The floor of a 200 g quadcopter's upper body carries its front arms and electronics above the battery; 50,000 a year, for outdoor air to 40 °C. Measured from the ground (x tailward, y from the centreline, mm), it meets the top shell at z 46, 151 long and 56 wide, and the lower shell at z 35, with 1.7 screws at (-32.5, ±7.5) and (58, ±20). Front hinges stand at (-27, ±17): hub undersides at z 36.6, 10 wide necks swinging 110° from 36° off +x, 2.5 pins, 8.6 cams on 16 to 25 N springs, and 1 N of thrust 89.5 out; rear pin tips reach z 37.4 at (39, ±22.5); boards fix at (3.8 and 60.2, ±13.2), (-27.3, 8), (-3.7, -8) and (77.4, ±6.4), undersides at z 40.4, 46 and 44; a camera cradle hangs at (-43.4, ±10.4), its servo above; the pack, 32 wide with 2.6 bevels along its top edges, reaches up to z 34.7 and forward to x -19.3, where its plug stands in the lower shell, up to z 27.7.

One moulding has to place hinges, boards and camera relative to each other, so I make it a tub in injection-moulded ABS: a 1.2 mm deck at z 35 and side walls up to the top shell's rim.

The hinge barrels hang below the deck, because cam and spring need 7.8 mm of depth under each hub. They end at z 27 and stand 2 mm ahead of the pack. A cross rib ties them together, so the 1 N x 89.5 mm = 0.09 N m from each arm does not twist the deck alone. Each barrel grips its own pin, which keeps the spring force inside the hinge.

The edges of the arm openings are the stops. They lean 3° so that the mould halves can shut on each other there, and ribs back the faces that the open arms hit. Posts of three heights carry the boards. Blind holes under the deck take the rear pins' tips, one round and one slotted, so that moulding scatter does not bind them.

CAD program (CadQuery, mm):

```python
"""Middle frame."""

import math
import cadquery as cq

WALL = 1.2  # fuselage shells
THIN = 1.0  # the pack's rails and the servo's nest
BOARD_T = 0.8  # the small circuit boards
PIN_DRAFT = 0.6  # bosses, ribs and bores
SHUT_OFF = 3  # the edges of openings, where the halves of a mould shut on each other
CORNER_R, ROOT_R = 0.6, 0.3  # inside corners between walls, and at the roots of ribs and bosses
SIDES = (1, -1)  # right, left
SHELL_CLEAR = 1.9
SHELL_BOSS = 3.5
SMALL_PILOT = 1.08
SMALL_BOSS = 3.1
FLOOR_Z = 16
DECK_Z = 35
RIM_Z = 46
DECK_TOP = DECK_Z + WALL
FLOOR_TOP = FLOOR_Z + WALL
NOSE_X, TAIL_X = -68.5, 83
FLANK = [(66, 28, 22), (39, 28, 45), (17, 23.6, 60), (-28, 20.7, 100)]
TOP_PLAN = [(TAIL_X, 0, 70), (80.5, 19, 12), *FLANK, (NOSE_X, 16.2, 6)]
SHELL_SCREWS = [(x, s * y) for x, y in ((-32.5, 7.5), (58, 20)) for s in SIDES]
TAIL_VENTS_Y, NOSE_VENTS_Y = (-9, -4.5, 0, 4.5, 9), (-6, 0, 6)
POWER_HOLE = (-22.4, 0)
DECK_LINK_HOLE = (-18.6, 9.3)
LINK_HOLE_L, LINK_HOLE_W = 7.6, 3.4  # passes a 4-way JST SH plug with its ears, 7 x 2.8
FRONT = dict(x=-27, y=17, z=DECK_TOP + 0.4, length=89.5, heading=14.2, travel=110, crank=1, stop=10, gusset=8.6)
REAR = dict(x=39, y=22.5, z=DECK_Z - 9.4, length=100, heading=172.3, travel=118, crank=-1, stop=14.7, gusset=4.8)
HUB_R = 5.5
SLEEVE_D = 4.4
NECK_ANGLE = 22
NECK_W = 10
PIN_D = 2.5
PIN_HEAD_D = 3.8
PIN_HEAD_H = 0.7
CLIP_D = 4.5
CLIP_ROOM = 0.3
BARREL_DEPTH, BARREL_BORE, BARREL_FLOOR, HUB_GAP = 7.8, 8.8, 1.4, 0.4
SPIGOTS, SPIGOT_D, SPIGOT_Z = [(FRONT["x"], s * 13.6) for s in SIDES], 2.6, DECK_TOP - BARREL_DEPTH - BARREL_FLOOR  # the front barrels stand in the lower shell
SLOT_PLAY = 0.4  # the shells meet in one round hole; their other fits are slots, this much longer than wide
KEY_W = 1.3
KEY_R = 3.5
CAMERA_X = -56
CAMERA_Z = 24
CAMERA_HALF = 10.5
TRUNNION_D, TRUNNION_PLAY, CHEEK_Y, CHEEK_T = 4, 0.2, 13, 1.6
GEAR_W = 2
SERVO_L = 16
SERVO_H = 14
SERVO_Y = 8.2
CRADLE_SCREWS = [(-43.4, s * 10.4) for s in SIDES]
CRADLE_DOWELS, DOWEL_D = [(-43.4, s * 6.8) for s in SIDES], 1.6
PACK_L = 100
PACK_W = 32
PACK_H = 17.2
CAP_L = 5
PACK_X, PACK_Z = 75.7, FLOOR_TOP + 0.3 + PACK_H / 2  # the cap's inner face and the seam, in the aircraft
HOOK_X = -9.2
PACK_LIFT = 0.15
PACK_BOARD_Z = -4.2
PLUG_H = 5
PLUG_L = 5
PLUG_X, PLUG_Z = PACK_X + CAP_L - PACK_L - 0.3, PACK_Z + PACK_BOARD_Z + BOARD_T
PLUG_PLAY = 0.1
MAIN_X = 32
MAIN_T = 1.0
MAIN_Z = 40.4
MAIN_HOLES = [(MAIN_X + u * 28.2, s * 13.2) for u in SIDES for s in SIDES]
DAMPER_D = 5.8
DAMPER_FLANGE = 1
DAMPER_POST = 2.9
GPS_X = -15.5
GPS_Z = 46
GPS_HOLES = [(GPS_X + u * 11.8, -u * 8) for u in SIDES]
COMPASS_Z = 44
COMPASS_PEGS, COMPASS_PEG_D = [(77.4, s * 6.4) for s in SIDES], 1.5


def polar(r, angle):
    return r * math.cos(math.radians(angle)), r * math.sin(math.radians(angle))


def tan(angle):
    return math.tan(math.radians(angle))


def both_sides(half):
    """The whole plan from its right half, anticlockwise."""
    return [*half, *((x, -y, r) for x, y, r in reversed(half) if y)]


def outline(corners, z=0, inset=0):
    """A wire at height z through corners (x, y, radius), anticlockwise, drawn in by inset."""
    bends = []
    for before, (x, y, r), after in zip([corners[-1], *corners], corners, [*corners[1:], corners[0]]):
        come = cq.Vector(x - before[0], y - before[1], 0).normalized()
        go = cq.Vector(after[0] - x, after[1] - y, 0).normalized()
        turn = math.atan2(come.cross(go).z, come.dot(go))
        inward = cq.Vector(0, 0, 1).cross(come + go).normalized()
        corner = cq.Vector(x, y, z) + inward * (inset / math.cos(turn / 2))
        r = max(r - math.copysign(1, turn) * inset, 0.3)
        reach = r * abs(math.tan(turn / 2))
        bends.append((corner - come * reach, corner + inward * math.copysign(r / math.cos(turn / 2) - r, turn), corner + go * reach))
    edges = [e for a, b in zip(bends, [*bends[1:], bends[0]]) for e in (cq.Edge.makeThreePointArc(*a), cq.Edge.makeLine(a[2], b[0]))]
    return cq.Wire.assembleEdges(edges)


def pegs(places, d, z0, z1, draft=PIN_DRAFT):
    """Round bosses or bores at (x, y): d across at z0, narrowing toward z1."""
    r, height, way = d / 2, abs(z1 - z0), cq.Vector(0, 0, math.copysign(1, z1 - z0))
    if draft:
        solids = [cq.Solid.makeCone(r, r - height * tan(draft), height, cq.Vector(x, y, z0), way) for x, y in places]
    else:
        solids = [cq.Solid.makeCylinder(r, height, cq.Vector(x, y, z0), way) for x, y in places]
    return cq.Workplane().newObject(solids)


def pilots(places, d, z0, z1):
    """Cored holes for thread-forming screws: d across at half their depth."""
    return pegs(places, d + abs(z1 - z0) * tan(PIN_DRAFT), z0, z1)


def slotted(at, d, z0, z1, draft=0, turn=0):
    """A bore at (x, y), d across at z0, drawn out by SLOT_PLAY in the direction turn, in degrees from x."""
    return cq.Workplane(origin=(*at, z0)).slot2D(d + SLOT_PLAY, d, turn).extrude(z1 - z0, taper=draft)


def pads(places, length, width, z0, z1, r=0, draft=PIN_DRAFT, turn=0):
    """Ribs, pads or pockets at (x, y): length by width at z0, narrowing toward z1."""
    sketch = cq.Sketch().rect(length, width, angle=turn)
    if r:
        sketch = sketch.vertices().fillet(r)
    return cq.Workplane(origin=(0, 0, z0)).pushPoints(places).placeSketch(sketch).extrude(z1 - z0, taper=draft)


def drafted(corners, z0, z1, draft, at):
    """A plan drawn from z0 to z1. It has its size at the height at, and narrows toward z1."""
    way = math.copysign(tan(draft), z1 - z0)
    return cq.Workplane(obj=cq.Solid.makeLoft([outline(corners, z, (z - at) * way) for z in (z0, z1)], True))


def inside_corners(body):
    """The edges at which two faces meet in a hollow, turning by 30 degrees or more."""
    shape = body.val()

    def hollow(edge):
        faces = edge.ancestors(shape, "Face").Faces()
        if len(faces) != 2:
            return False
        middle = edge.positionAt(0.5)
        a, b = (face.normalAt(middle) for face in faces)
        # beside a hollow edge, a step out of one face leads into the other
        return a.cross(b).Length > 0.5 and shape.isInside(middle + (a - b) * 0.02)

    return body.edges().filter(hollow)


def frame_skin(inset=0):
    """The tub from rim to deck, drawn in by inset; if it is drawn in, it stands out above the rim."""
    lean = 1 - inset / (RIM_Z - DECK_Z)
    rings = [(RIM_Z + 0.5 if inset else RIM_Z, 0, 0), (DECK_Z + inset, 0.7 * lean, 2.5 * lean)]
    wires = [outline(both_sides([(x + nose * (x < -35), y, r) for x, y, r in TOP_PLAN]), z, side + inset) for z, side, nose in rings]
    return cq.Workplane(obj=cq.Solid.makeLoft(wires))


def hinge_at(end, side):
    return end["x"], side * end["y"]


def hinges(end):
    return [hinge_at(end, s) for s in SIDES]


def swing_gap(at, headings, width, reach, mouth, floor, touch):
    """The opening, from its mouth to its floor, in which a neck of that width swings between two headings; its edges are the stops."""
    low, high = sorted(headings)
    a, b = cq.Vector(*polar(width / 2 + 0.03, low - 90)), cq.Vector(*polar(width / 2 + 0.03, high + 90))
    wedge = [a, a + cq.Vector(*polar(reach, low)), cq.Vector(*polar(1.25 * reach, (low + high) / 2)), b + cq.Vector(*polar(reach, high)), b]
    return drafted([(at[0] + p.x, at[1] + p.y, 0.5) for p in wedge], mouth, floor, SHUT_OFF, touch)


def arm_gap(end, side):
    folded, z = end["heading"] + end["crank"] * NECK_ANGLE, end["z"] - HUB_GAP
    headings = (side * folded, side * (folded + end["crank"] * end["travel"]))
    gap = swing_gap(hinge_at(end, side), headings, NECK_W, 24, z + 11, z, z + 6)
    return gap.union(pegs([hinge_at(end, side)], 2 * HUB_R + 0.7, z + 11, z))


def behind_stop(end, side, along, length, near, far, z0, z1):
    """A rib beside the open neck: its middle that far along it, from near to far behind the face on which it bears."""
    heading = end["heading"] + end["crank"] * (NECK_ANGLE + end["travel"])
    at = cq.Vector(end["x"], end["y"]) + cq.Vector(*polar(along, heading)) + cq.Vector(*polar((NECK_W + near + far) / 2, heading + 90 * end["crank"]))
    return pads([(at.x, side * at.y)], length, far - near, z0, z1, draft=0.5, turn=side * heading)


def stop_ribs(end, z0, z1):
    """The walls against which the open arms bear, and the gussets that tie them to the next boss."""
    ribs = cq.Workplane()
    for s in SIDES:
        ribs = ribs.union(behind_stop(end, s, end["stop"] - 3, 12, -0.5, 1.8, z0, z1))
        ribs = ribs.union(behind_stop(end, s, end["stop"], WALL + 0.4, 0.4, end["gusset"], z0, z1 - 1))
    return ribs


def barrel_pocket(end, side):
    """The pocket for cam and spring, with its two keys and the boss for the hinge pin."""
    at, top = hinge_at(end, side), end["z"] - HUB_GAP
    floor = top - BARREL_DEPTH
    return (
        pegs([at], BARREL_BORE + 0.1, top + 0.5, floor)
        .faces("<Z").edges().fillet(CORNER_R)
        .cut(pads([(at[0] + s * (KEY_R + 1), at[1]) for s in SIDES], 2, KEY_W + 0.08, floor, top, draft=0.5))
        .cut(pegs([at], SLEEVE_D + 0.2, floor, floor + 4.8))
        .union(pegs([at], PIN_D - 0.04, floor + 5, floor - BARREL_FLOOR, 0))
    )


def pin_head_seats(end):
    under = end["z"] - HUB_GAP - BARREL_DEPTH - BARREL_FLOOR
    return pegs(hinges(end), PIN_HEAD_D + 0.2, under - 0.01, under + PIN_HEAD_H)


def barrel(end, side):
    top = end["z"] - HUB_GAP
    outside = pegs([hinge_at(end, side)], 2 * HUB_R, top, top - BARREL_DEPTH - BARREL_FLOOR)
    return outside.faces("<Z").edges().fillet(1.2)


def rear_wire_slot(side):
    """An arc round the rear hinge pin, in which the leads swing with the arm."""
    start = REAR["heading"] - NECK_ANGLE - 154
    first, middle, last = (side * (start - k * (REAR["travel"] + 50) / 2) for k in range(3))
    inner, outer = 3.75 - 2.7 / 2, 3.75 + 2.7 / 2
    return (
        cq.Workplane(origin=(*hinge_at(REAR, side), DECK_Z - 2))
        .moveTo(*polar(outer, first))
        .threePointArc(polar(outer, middle), polar(outer, last))
        .tangentArcPoint(polar(inner, last), relative=False)
        .threePointArc(polar(inner, middle), polar(inner, first))
        .tangentArcPoint(polar(outer, first), relative=False)
        .close()
        .extrude(WALL + 2)
    )


servo_x, servo_y = CAMERA_X + SERVO_L / 4, SERVO_Y - SERVO_H / 2

frame = frame_skin().cut(frame_skin(WALL).faces("<Z").edges().fillet(CORNER_R))

# On the deck: sockets for the top shell, pin bosses, posts for the boards
frame = (
    frame.union(pegs(SHELL_SCREWS, SHELL_BOSS + 2.2, DECK_TOP, DECK_TOP + 1))
    .union(pegs(hinges(REAR), SLEEVE_D + 0.2, DECK_TOP, DECK_Z + 3.8))
    .union(pads([(REAR["x"], s * (REAR["y"] + 2.7)) for s in SIDES], 2, 3, DECK_TOP, DECK_Z + 3.4))
    .union(pegs(CRADLE_SCREWS, SMALL_BOSS + 0.1, DECK_TOP, DECK_Z + 5.4))
    .union(pegs(MAIN_HOLES, DAMPER_D - 1, DECK_TOP, MAIN_Z - DAMPER_FLANGE))
    .union(pegs(GPS_HOLES, SMALL_BOSS + 0.3, DECK_TOP, GPS_Z))
    .union(pegs(COMPASS_PEGS, 2.8, DECK_TOP, COMPASS_Z))
)
frame = inside_corners(frame).fillet(ROOT_R)

# Under the deck: the barrels with their tie, ribs that keep the plug in its slots, and rails that key the pack
for s in SIDES:
    frame = frame.union(barrel(FRONT, s))
frame = (
    frame.union(pads([(FRONT["x"], 0)], WALL + 0.1, 2 * FRONT["y"], DECK_Z, SPIGOT_Z + 2))
    .union(pads([(PLUG_X - PLUG_L + 0.9, s * 5.4) for s in SIDES], 6.6, WALL, DECK_Z, PLUG_Z + PLUG_H + PLUG_PLAY))
)
for x, length in ((6, 40), (60, 20)):
    frame = frame.union(pads([(x, s * (PACK_W / 2 - 0.6)) for s in SIDES], length, THIN + 0.1, DECK_Z, DECK_Z - 1))
frame = frame.union(stop_ribs(FRONT, DECK_Z, RIM_Z - 0.3).intersect(frame_skin(WALL / 2)))
for s in SIDES:
    frame = frame.cut(arm_gap(FRONT, s))
frame = inside_corners(frame).filter(lambda e: SPIGOT_Z <= e.positionAt(0.5).z <= DECK_Z + WALL / 4).fillet(ROOT_R)
for s in SIDES:
    frame = frame.cut(barrel_pocket(FRONT, s))

# Vents in the tail and the nose, and the seats of the top shell's bosses
frame = (
    frame.cut(pads([(TAIL_X - 1, y) for y in TAIL_VENTS_Y], 8, 2.3, RIM_Z + 1, DECK_TOP + 3.5, draft=SHUT_OFF))
    .cut(pads([(NOSE_X + 1, y) for y in NOSE_VENTS_Y], 8, 4.7, RIM_Z + 1, RIM_Z - 2, draft=SHUT_OFF))
    .cut(pegs(SHELL_SCREWS, SHELL_BOSS + 0.25, DECK_TOP + 1, DECK_TOP, 4))
)

# Seats, which keep their corners: spigots, pegs for dampers and compass, the servo's nest
frame = (
    frame.union(pegs(SPIGOTS, SPIGOT_D, SPIGOT_Z, SPIGOT_Z - 2.5))
    .union(pegs(MAIN_HOLES, DAMPER_POST, MAIN_Z - DAMPER_FLANGE, MAIN_Z + MAIN_T + DAMPER_FLANGE - 0.2, 0))
    .union(pegs(COMPASS_PEGS, COMPASS_PEG_D, COMPASS_Z, COMPASS_Z + BOARD_T + 0.8))
    .union(pads([(servo_x + u * (SERVO_L / 2 + 0.65), servo_y - 2) for u in SIDES], THIN + 0.1, 8, DECK_TOP, DECK_TOP + 3.5))
)
for s in SIDES:
    frame = frame.union(pads([(servo_x + 3 * (s > 0), servo_y + s * (SERVO_H / 2 + 0.65))], 8 - 2 * s, THIN + 0.1, DECK_TOP, DECK_TOP + 2 - 0.5 * s))

# Ribs that keep the pack on its latch, dowels for the cradle, tabs that close the cradle's slots, and skirts that back its cheeks
frame = (
    frame.union(pads([(PACK_X + HOOK_X, s * 10) for s in SIDES], 16, 2, DECK_Z, PACK_Z + PACK_H / 2 + PACK_LIFT, draft=70))
    .union(pegs(CRADLE_DOWELS, DOWEL_D, DECK_Z, DECK_Z - WALL, 2))
)
for y, length, width, r in ((CHEEK_Y + 1.2, TRUNNION_D, 2.2, 0), (CHEEK_Y + CHEEK_T + 0.9, 11, WALL + 0.1, 0.6)):
    frame = frame.union(pads([(CAMERA_X, s * y) for s in SIDES], length, width, DECK_Z, CAMERA_Z + (TRUNNION_D + TRUNNION_PLAY) / 2, r))

# Holes that open under the deck
frame = (
    frame.cut(pegs(hinges(REAR), CLIP_D + 0.8, DECK_Z, DECK_Z + CLIP_ROOM))
    .cut(pin_head_seats(FRONT))
    .cut(pilots(CRADLE_SCREWS, SMALL_PILOT, DECK_Z, DECK_Z + 4.4))
)
# Blind holes for the hinge pins' tips, with a lead-in. The right one is round, and the left one a slot that points to it.
right, left = hinges(REAR)
socket_z = DECK_Z + CLIP_ROOM
for d, depth, draft in ((PIN_D + 0.04, 2.4, 0), (PIN_D + 0.6, 0.6, 30)):
    frame = frame.cut(pegs([right], d, socket_z, socket_z + depth, draft))
    frame = frame.cut(slotted(left, d, socket_z, socket_z + depth, draft, turn=90))

frame = (
    frame.cut(pegs(SHELL_SCREWS, SHELL_CLEAR, DECK_Z, DECK_TOP, 0))
    .cut(pilots(MAIN_HOLES, SMALL_PILOT, MAIN_Z + MAIN_T + DAMPER_FLANGE, DECK_TOP + 1))
    .cut(pilots(GPS_HOLES, SMALL_PILOT, GPS_Z, GPS_Z - 4.5))
)
for s in SIDES:
    frame = frame.cut(rear_wire_slot(s))
frame = (
    frame.cut(pads([DECK_LINK_HOLE], LINK_HOLE_L, LINK_HOLE_W, DECK_Z, DECK_TOP, 0.5, 0))
    .cut(pads([POWER_HOLE], 5, 7.4, DECK_Z, DECK_TOP, 1.5, 0))
    .cut(pads([(CAMERA_X, CAMERA_HALF + GEAR_W / 2)], 15, GEAR_W + 1.4, DECK_Z, DECK_TOP, 0.5, 0))  # the pinion reaches through
)

result = frame
```
